A 400 mm brush roller with a hexagonal bore, 14.2 mm across flats, needs a shaft that turns it and stays in the machine when the roller is slid off toward the idler end. Distances run outward from the roller's ends. At the drive end a 3.5 mm spacer comes first, then a 12 mm bore bearing from 3.5 to 11.5 mm, then a 10 mm bore pulley whose belt runs at 23.5 mm and whose hub, held by one M4 set screw at 33.4 mm, ends at 37 mm. At the idler end a 12 mm bore bearing lies from 6.5 to 14.5 mm, and is pulled off by hand together with its cap. Peak torque is 2 N m and the belt pulls with 200 N, at 1,200 rpm, in dust and occasional damp. The yearly need is 2,000.

Hexagon bar, 14 mm across flats, drives the roller along its whole length without a key, and the roller slides off with 0.2 mm of play. I take 303 stainless: it turns well, and rust would jam the roller on the shaft.

Only the ends are turned, each in a collet. At the drive end a 12.01 mm journal, 13 mm long, presses into the bearing and fixes the shaft endwise. At the idler end an 11.99 mm journal, 14 mm long, slips in its ring, so the cap comes off by hand and heat can lengthen the shaft.

The pulley's seat is 9.98 mm and ends at 37 mm. At its step the belt acts 10.5 mm away: 200 × 10.5 = 2.1 N m, or 22 MPa in bending, with 10 MPa of shear from the torque. Chamfers of 0.5 mm lead the bearings and the pulley on.

The pulley's set screw stands on a flat 0.5 mm deep, milled from 30 mm to the end at 37 mm, parallel to a face of the hexagon, by which the bar is held. Tightened to 1.5 N m, the screw presses with about 1.9 kN. On a round seat, friction of 0.15 at its tip and at the bore opposite would hold 2 × 0.15 × 1,900 × 5 mm = 2.8 N m. That is only 1.4 times the peak torque, and the screw's mark could jam the pulley. The flat can turn only against the edge of the screw's 2.5 mm tip, which adds 1,900 × 1.25 mm = 2.4 N m. Together they hold about 5 N m, 2.5 times the peak, and the mark lies clear of the pulley's bore.

CAD program (FreeCAD, mm):

```python
"""Roller shaft. Along z, the pulley's end up; z = 0 is the roller's middle, so the roller's ends lie at z = 200 and -200."""

import math
import FreeCAD as App
import Part
from FreeCAD import Vector


def turn(profile):
    """Feature: an (r, z) profile revolved about z."""
    points = [Vector(r, 0, z) for r, z in profile]
    face = Part.Face(Part.makePolygon(points + points[:1]))
    return face.revolve(Vector(0, 0, 0), Vector(0, 0, 1), 360)


ROLLER_HALF = 200
SHAFT_AF = 14
JOURNAL_D = 12.01
IDLER_D = 11.99
IDLER_LONG = 14
JOURNAL = 13
PULLEY_SEAT = 9.98
SHAFT_END = 37
FLAT_DEEP = 0.5
FLAT_FROM = 30

half = ROLLER_HALF
corner = SHAFT_AF / 2 / math.cos(math.radians(30))
hexagon = [Vector(corner * math.cos(math.radians(60 * k)), corner * math.sin(math.radians(60 * k)), -half) for k in range(6)]
shaft = Part.Face(Part.makePolygon(hexagon + hexagon[:1])).extrude(Vector(0, 0, 2 * half))

journal = lambda d, long: [(0, 0), (d, 0), (d, long - 0.5), (d - 1, long)]
pulley_end = turn([(d / 2, half + z) for d, z in journal(JOURNAL_D, JOURNAL) + [(PULLEY_SEAT, JOURNAL), (PULLEY_SEAT, SHAFT_END - 0.5), (PULLEY_SEAT - 1, SHAFT_END), (0, SHAFT_END)]])
idler_end = turn([(d / 2, -half - z) for d, z in journal(IDLER_D, IDLER_LONG) + [(0, IDLER_LONG)]])
shaft = shaft.fuse(pulley_end).fuse(idler_end).removeSplitter()

# the flat for the pulley's set screw, parallel to a face of the hexagon
flat = Part.makeBox(PULLEY_SEAT, 2, SHAFT_END - FLAT_FROM + 1, Vector(-PULLEY_SEAT / 2, PULLEY_SEAT / 2 - FLAT_DEEP, half + FLAT_FROM))
shaft = shaft.cut(flat)

result = shaft
Part.show(result)
```
